A robot's two drive wheels are sprung on vertical shafts, one pair of shafts a side. This part holds the upper ends of all four shafts and takes the thrust of both springs. Origin midway between the wheels; x across, y along the robot.

- Shaft ends: 8 mm spigots, 2.5 long, entering from below at (±143, ±46). Their position sets the wheels' tilt. An M5 screw in each end, with an 11.8 mm flange, clamps the plate on the shaft's shoulder.
- Supports: four posts with M8 threads at (±143, ±79), level with the shafts' shoulders.
- Spring bolts: M10 at (±143, 0), each pushing up with at most 209 N.
- Bump stops: a rubber ring, 25 mm across, around each shaft; it meets the plate's underside at the top of the wheel's travel.
- Each wheel's overhang pushes its shafts' tops toward the middle with about 40 N.
- Cables and motors between the two sides need access from above.
- Room above the shoulders: 16 mm.
- 40 needed yearly.

On a level floor the two inward pushes are equal and opposite, so one plate across both sides lets them cancel. I make it an H: an arm of 34 x 188 mm over each pair of shafts, and a 30 mm tie between them. The rest stays open for cables and hands. The inner corners have 8 mm radii.

Thickness follows from the spring. Taking an arm as a beam on its posts, 209 N over 158 mm gives 8.3 N m. Beside the 11 mm bolt hole 23 mm of width is left, so 3 mm sheet sees 239 MPa, even without help from the tie and the shafts. S355 carries that. By the same sum 2 mm would see 538 MPa, and the spigots would stick through it. The bump stops press around the shafts, whose screws hold the plate down right there, so they add little bending.

The plate is flat and laser-cut. Only the four spigot holes are reamed, in a jig, with a 0.5 mm lead-in on the underside.

The part in FreeCAD (millimetres):

```python
"""Tower plate."""

import FreeCAD as App
import Part
from FreeCAD import Vector

CLEAR = {3: 3.4, 4: 4.5, 5: 5.5, 6: 6.6, 8: 9, 10: 11, 12: 12.3, 16: 16.5}
CARRIER_X = 126
CARRIER_T = 34
GUIDE_PITCH = 92
GUIDE_X = CARRIER_X + CARRIER_T / 2
SPIGOT_D = 8
SPIGOT_LEAD = 0.5
TOWER_T, TOWER_L, TOWER_POST_PITCH, TOWER_TIE, TOWER_R = 3, 188, 158, 30, 8
PRELOAD_D = 10


def grid(pitch, at=(0, 0)):
    """The four corners of a rectangle of holes."""
    return [(at[0] + i * pitch[0] / 2, at[1] + j * pitch[1] / 2) for i in (-1, 1) for j in (-1, 1)]


def pair(x, y=0):
    return [(-x, y), (x, y)]


GUIDES = grid((2 * GUIDE_X, GUIDE_PITCH))
TOWER_POSTS = grid((2 * GUIDE_X, TOWER_POST_PITCH))
SPRINGS = pair(GUIDE_X)


def tower_outline():
    """An arm over each drive, and a tie between them, in which the tilts of the two overhung wheels cancel."""
    arms = [Part.makeBox(CARRIER_T, TOWER_L, TOWER_T, Vector(x - CARRIER_T / 2, y - TOWER_L / 2, 0)) for x, y in SPRINGS]
    tie = Part.makeBox(2 * GUIDE_X, TOWER_TIE, TOWER_T, Vector(-GUIDE_X, -TOWER_TIE / 2, 0))
    plate = tie.multiFuse(arms).removeSplitter()
    upright = [e for e in plate.Edges if e.BoundBox.ZLength > TOWER_T / 2]
    plate = plate.makeFillet(TOWER_R / 2, [e for e in upright if abs(e.CenterOfMass.y) > TOWER_TIE])
    upright = [e for e in plate.Edges if e.BoundBox.ZLength > TOWER_T / 2]
    plate = plate.makeFillet(TOWER_R, [e for e in upright if abs(e.CenterOfMass.y) < TOWER_TIE])
    for d, points in ((CLEAR[8], TOWER_POSTS), (CLEAR[PRELOAD_D], SPRINGS)):
        for x, y in points:
            plate = plate.cut(Part.makeCylinder(d / 2, TOWER_T + 2, Vector(x, y, -1)))
    return plate


plate = tower_outline()
for x, y in GUIDES:  # reamed in the same jig as the holes for the shafts' lower ends
    plate = plate.cut(Part.makeCylinder(SPIGOT_D / 2, TOWER_T + 2, Vector(x, y, -1)))
    plate = plate.cut(Part.makeCone(SPIGOT_D / 2 + SPIGOT_LEAD, SPIGOT_D / 2, SPIGOT_LEAD, Vector(x, y, 0)))

result = plate
Part.show(result)
```
